Each waterproof camera case has four push-buttons, so 400,000 of these a year. The part passes a finger's push through the wall to a camera key, in seawater at up to 3 bar. Heights run outward from the seat of its retaining clip, on the inside of the wall.

- Clip: DIN 6799 size 2.3, 0.6 thick, under the seat.
- O-ring: 3 x 1.5 in a 5.5 mm gland, from 1 to 2.8.
- Washer: 3.2 hole, top at 3.3.
- Spring: 7 mm outside, 0.55 wire, on the washer. It needs 4.7 mm of length at rest, giving 4.8 N, and 1.2 N/mm.
- Guard: a 10.5 mm bore, open at 8.4.

At rest the part must stay above -1.4, where the nearest key starts. Pressed, it must reach -2.5. It is fitted from outside, through the O-ring.

The water's push grows with the stem's area, so I keep the stem at the O-ring's 3 mm: 7.07 mm² x 0.3 MPa = 2.1 N, well under the spring's 4.8.

The tip rests at -1.25 and travels 1.5 mm, to -2.75. A 5.5 mm neck under the head sets that stroke by meeting the washer, and it also centres the spring, whose bore is 5.9. The head is 10 mm across, with about 0.25 mm a side in the guard, and stands 0.8 mm proud of it for the finger.

Stainless 316, turned, gives the smooth stem that the O-ring needs and resists salt. The clip's groove is 2.3 mm in diameter and 0.65 wide. Since the stem goes in through the O-ring, the tip has a 0.25 mm chamfer, and the groove's outer flank a 0.2 mm one, so that neither cuts the rubber.

CAD program (CadQuery, mm):

```python
"""Plunger."""

import cadquery as cq

stem_d = 3
head_d = 10
washer_z = 2.8
tip_l, tip_point, head_t, head_round, root_round, neck_d, stroke = 1.25, 0.25, 1.2, 0.5, 0.2, 5.5, 1.5
clip_groove = 2.3
clip_t = 0.6
groove_w = 0.65
groove_break = 0.2
washer_t = 0.5
spring_l = 4.7
spring_z = washer_z + washer_t
neck_z, head_z = spring_z + stroke, spring_z + spring_l


def rim(d, z):
    """Picks the circular edge of diameter d at height z."""
    return lambda e: e.geomType() == "CIRCLE" and abs(e.radius() - d / 2) < 1e-4 and abs(e.Center().z - z) < 1e-4


stem_root, neck_root = rim(stem_d, neck_z), rim(neck_d, head_z)

plunger = (
    cq.Workplane("XY", origin=(0, 0, -tip_l))
    .circle(stem_d / 2).extrude(tip_l - clip_t)
    .faces(">Z").workplane().circle(clip_groove / 2).extrude(groove_w)
    .faces(">Z").workplane().circle(stem_d / 2).extrude(neck_z - (groove_w - clip_t))
    .faces(">Z").workplane().circle(neck_d / 2).extrude(head_z - neck_z)
    .faces(">Z").workplane().circle(head_d / 2).extrude(head_t)
    .faces("<Z").edges().chamfer(tip_point)
    # the O-ring rides over this flank of the groove as the stem goes in
    .edges().filter(rim(stem_d, groove_w - clip_t)).chamfer(groove_break)
    .faces(">Z").edges().fillet(head_round)
    .edges().filter(lambda e: stem_root(e) or neck_root(e)).fillet(root_round)
)

result = plunger
```
